Design the piece that joins a flexible shaft's casing to a motor unit and supports the spindle that drives the core. With the unit's front plate as datum, the plate has a 14 mm bore and six M2 threads on a 9.2 mm radius, and the heads of other screws on it begin 12 mm from the axis; the spindle's 6 mm journal has its shoulder 7 mm in front of the plate and takes a flanged 6 × 10 × 3 mm bearing, the core's end is 7 mm thick, and the casing's M12 × 1 collar covers 5 mm of thread that ends 22 mm in front. The spindle turns at up to 14,900 rpm with 0.31 N m at peak, and two pieces are needed a year.

Plate, bearing and casing must share one axis, which makes this a lathe part. It is 6061-T6. The threaded nose comes first, then spigot and bearing seat in one chucking, so those two run true to each other.

The body is 23.6 mm across, just inside the neighbouring screw heads, and 12 mm long, which houses the bearing. The seat is 9.99 mm for a light press, and the flange stops on a step 7.6 mm in. Behind that step the bore opens to 11.8 mm toward the plate, so the bearing goes in from behind. The 13.97 mm spigot keeps a 1.1 mm wall round it.

A 7.6 mm bore lets the core's end turn with 0.3 mm of room all round. A 14.4 mm boss leads to the M12 × 1 nose, with a 1.6 mm thread relief. Six through holes take long M2 screws, and a 2 mm oil hole opens into the room behind the bearing.

The model, in FreeCAD:

```python
"""Shaft adapter."""

import math
import FreeCAD as App
import Part
from FreeCAD import Vector

Z = Vector(0, 0, 1)
LEAD_IN = 0.3
CLEAR = {1.6: 1.8, 2: 2.2, 2.5: 2.7, 3: 3.4}
MF106 = (6, 10, 3, 7.2, 11.2, 0.6)
FLANGE_PLAY, SEAT_PRESS = 0.6, 0.01  # seats in metal are N7
SEAT = MF106[1] - SEAT_PRESS
FLANGE_ROOM = MF106[4] + FLANGE_PLAY
NIPPLE_THREAD = 12
NIPPLE_BORE = 7.6
THREAD_RELIEF = (10.4, 1.6)
UNION_THREAD = 5
YAW_PLATE_FRONT = 6
ADAPTER_D, ADAPTER_T, ADAPTER_BOSS, ADAPTER_END, ADAPTER_PILOT, ADAPTER_BOLT_R = 23.6, 12, 14.4, 22, (14, 1.5), 9.2
SPINDLE_SHOULDER = -1
OIL_HOLE, OIL_ANGLE, OIL_Z = 2, 70, 2.5


def polar(r, angle):
    return r * math.cos(math.radians(angle)), r * math.sin(math.radians(angle))


def at_z(points, z):
    return [Vector(x, y, z) for x, y in points]


def bores(body, points, along, d, depth, lead=0):
    """Round holes from the points, with a lead-in chamfer at the mouth."""
    body = body.cut([Part.makeCylinder(d / 2, depth, p, along) for p in points])
    if lead:
        body = body.cut([Part.makeCone(d / 2 + lead, d / 2 - lead, 2 * lead, p, along) for p in points])
    return body


def turn(profile):
    """Revolves a closed profile of (diameter, z) about z."""
    points = [Vector(d / 2, 0, z) for d, z in profile]
    return Part.Face(Part.makePolygon(points + points[:1])).revolve(Vector(0, 0, 0), Z, 360)


def thread_end(z):
    """From the tip at z: chamfer and crest of an M12 x 1 nose."""
    return [(NIPPLE_THREAD - 1.4, z), (NIPPLE_THREAD, z - 0.7)]


def thread_relief(z):
    """The relief in front of a shoulder at z."""
    return [(NIPPLE_THREAD, z + THREAD_RELIEF[1]), (THREAD_RELIEF[0], z + THREAD_RELIEF[1]), (THREAD_RELIEF[0], z)]


ADAPTER_BOLTS = [polar(ADAPTER_BOLT_R, a) for a in range(30, 390, 60)]
ADAPTER_RELIEF = ADAPTER_END - UNION_THREAD - THREAD_RELIEF[1]
ADAPTER_BODY = [(ADAPTER_BOSS, ADAPTER_RELIEF), (ADAPTER_BOSS, ADAPTER_T), (ADAPTER_D - 1, ADAPTER_T), (ADAPTER_D, ADAPTER_T - 0.5), (ADAPTER_D, 0)]
ADAPTER_SPIGOT = [(ADAPTER_PILOT[0] - 0.03, 0), (ADAPTER_PILOT[0] - 0.03, LEAD_IN - ADAPTER_PILOT[1]), (ADAPTER_PILOT[0] - 0.03 - 2 * LEAD_IN, -ADAPTER_PILOT[1])]
ADAPTER_SEAT, OIL_WAY = YAW_PLATE_FRONT - SPINDLE_SHOULDER + MF106[5], Vector(*polar(1, OIL_ANGLE), 0)


def make_shaft_adapter():
    adapter = turn([(NIPPLE_BORE, ADAPTER_END), *thread_end(ADAPTER_END), *thread_relief(ADAPTER_RELIEF), *ADAPTER_BODY, *ADAPTER_SPIGOT, (NIPPLE_BORE, -ADAPTER_PILOT[1])])
    adapter = bores(adapter, [Vector(0, 0, ADAPTER_SEAT)], -Z, FLANGE_ROOM, ADAPTER_T)
    adapter = bores(adapter, [Vector(0, 0, ADAPTER_SEAT)], Z, SEAT, MF106[2], LEAD_IN)
    adapter = bores(adapter, at_z(ADAPTER_BOLTS, 0), Z, CLEAR[2], ADAPTER_T)
    adapter = bores(adapter, [Vector(0, 0, OIL_Z)], OIL_WAY, OIL_HOLE, ADAPTER_D)
    return adapter.removeSplitter()


result = make_shaft_adapter()
Part.show(result)
```
